When an electrician changes fuses in a 13.8 kV switch bay, the switch's jaws above stay live. A level screen must stop an arm from reaching up to them. Take x outward from the switch's base and y along its poles, from the middle one.

Four upright insulating barriers, 5 mm thick, stand at y ±105 and ±315 and reach out to x 420; each has a level slot, 6 mm high and round at its end, from its front edge back to x 337. The screen's outer end lies under a steel sill that begins at x 766, with M8 threads at x 780, y 240 and −250. It comes in through a door opening from y −345 to 335. The terminals' pads are 72 wide, stand on the poles at y 0 and ±210, and end at x 183. Above the screen 14 mm is free, and below it 37 mm. 40 a year.

The screen lies close to high-voltage metal, so it has to insulate and resist tracking. I use 5 mm glass-polyester laminate, routed from sheet.

It runs from x 20 to 792. That leaves 20 mm to the switch's base, too little for a hand, and puts 12 mm of material beyond the screw centres. It is 670 wide, so it passes the 680 opening with 5 mm on each side.

A straight back edge at x 200, just in front of the pads, would be simpler. But beside each pad it would leave a gap 66 mm wide and 200 mm deep, back to the base, and a hand would get up through it to the live jaws. So the screen runs on between the barriers, with a notch 112 wide round each pad and the insulator behind it, from the back edge to x 200. That leaves 20 mm beside the pads and 17 mm in front of them. The notches' inner corners have a radius of 10 mm, which suits the router and keeps cracks from starting there. Outside the two outer barriers the screen ends at x 200. That leaves strips 143 mm long beside the outer slots, one 12 mm wide and the other 22, and longer ones would soon snap.

It has to cross the four upright barriers, so the two are halved together. Four slots, 6 wide, run from the back edge to x 343. The barriers' own slots begin at 337. Both kinds have round ends, which the edges of the 5 mm sheets touch first, so of the 6 mm between them 3.3 mm is play endwise, and the screen slides straight in from the door. Two 9 mm holes take the screws into the sill. With those out, it comes off the same way.

The part in FreeCAD (millimetres):

```python
"""Jaw barrier. A roof over the fuses, from the guard frame's sill back to the switch's base, to keep an arm from the live jaws. It is notched round the hinge terminals."""

import FreeCAD as App
import Part
from FreeCAD import Vector

WIDTH = 1520
FRAME_T = 4
HALF = WIDTH / 2
SWITCH_DOOR = (730, 2044, 3025, 1407)
GUARD_BOLT_IN = 120
SWITCH_GUARD_H = 830  # from the top of the switch door down to the fuses
SWITCH_GUARD = (SWITCH_DOOR[0], SWITCH_GUARD_H, SWITCH_DOOR[2], SWITCH_DOOR[3] + (SWITCH_DOOR[1] - SWITCH_GUARD_H) / 2)
GUARD_FRAME_D = 50
GUARD_X = HALF - GUARD_FRAME_D
SWITCH_X = 60
SWITCH_Y = 3020
POLE_PITCH = 210
POLES = (-POLE_PITCH, 0, POLE_PITCH)
BARRIERS = [(k - 1.5) * POLE_PITCH for k in range(4)]
BARRIER_T = 5
BARRIER_W = 420
JAW_BARRIER_X, JAW_BARRIER_W, JAW_BARRIER_LAP, HALVING = (20, 792), 670, 80, BARRIER_T + 1  # it is halved into the phase barriers
NOTCH_X, NOTCH_W, NOTCH_CORNER = 200, 112, 10  # round each terminal's pad and insulator, from the back edge to this x
JAW_BARRIER_SCREW = 14
CLEAR = {5: 5.5, 6: 6.6, 8: 9, 10: 11, 12: 13.5, 16: 17.5, 20: 22}  # clearance holes
BOTH = (-1, 1)


def block(xs, ys, zs):
    """A box between limits."""
    size = [abs(b - a) for a, b in (xs, ys, zs)]
    return Part.makeBox(*size, Vector(min(xs), min(ys), min(zs)))


def pierce(shape, d, *points):
    """Holes right through, along z."""
    box = shape.BoundBox
    return shape.cut([Part.makeCylinder(d / 2, box.ZLength + 2, Vector(x, y, box.ZMin - 1)) for x, y in points])


def slot(y):
    """A slot along x from the origin, with a round end."""
    r = HALVING / 2
    end = BARRIER_W - JAW_BARRIER_LAP
    a, b = Vector(0, y - r, -1), Vector(end, y - r, -1)
    c, d = Vector(end, y + r, -1), Vector(0, y + r, -1)
    wire = Part.Wire([
        Part.makeLine(a, b),
        Part.Arc(b, Vector(end + r, y, -1), c).toShape(),
        Part.makeLine(c, d),
        Part.makeLine(d, a),
    ])
    return Part.Face(wire).extrude(Vector(0, 0, BARRIER_T + 2))


def notch(y):
    """The room for a terminal's pad and its insulator, open at the back."""
    room = block((0, NOTCH_X), (y - NOTCH_W / 2, y + NOTCH_W / 2), (-1, BARRIER_T + 1))
    return room.makeFillet(NOTCH_CORNER, [edge for edge in room.Edges if edge.BoundBox.ZLength > BARRIER_T])


JAW_BARRIER_SCREWS = [(SWITCH_X + GUARD_X - FRAME_T + JAW_BARRIER_SCREW, SWITCH_Y - SWITCH_DOOR[2] + side * (SWITCH_GUARD[0] / 2 - GUARD_BOLT_IN)) for side in BOTH]

part = block(JAW_BARRIER_X, [SWITCH_Y - SWITCH_DOOR[2] + side * JAW_BARRIER_W / 2 for side in BOTH], (0, BARRIER_T))
part = part.cut([slot(y) for y in BARRIERS])
part = part.cut([notch(y) for y in POLES])
# Outside the outer barriers it ends at the notches' depth: a longer strip would snap
part = part.cut([block((0, NOTCH_X), (side * BARRIERS[-1], side * HALF), (-1, BARRIER_T + 1)) for side in BOTH])
part = pierce(part, CLEAR[8], *JAW_BARRIER_SCREWS)

result = part
Part.show(result)
```
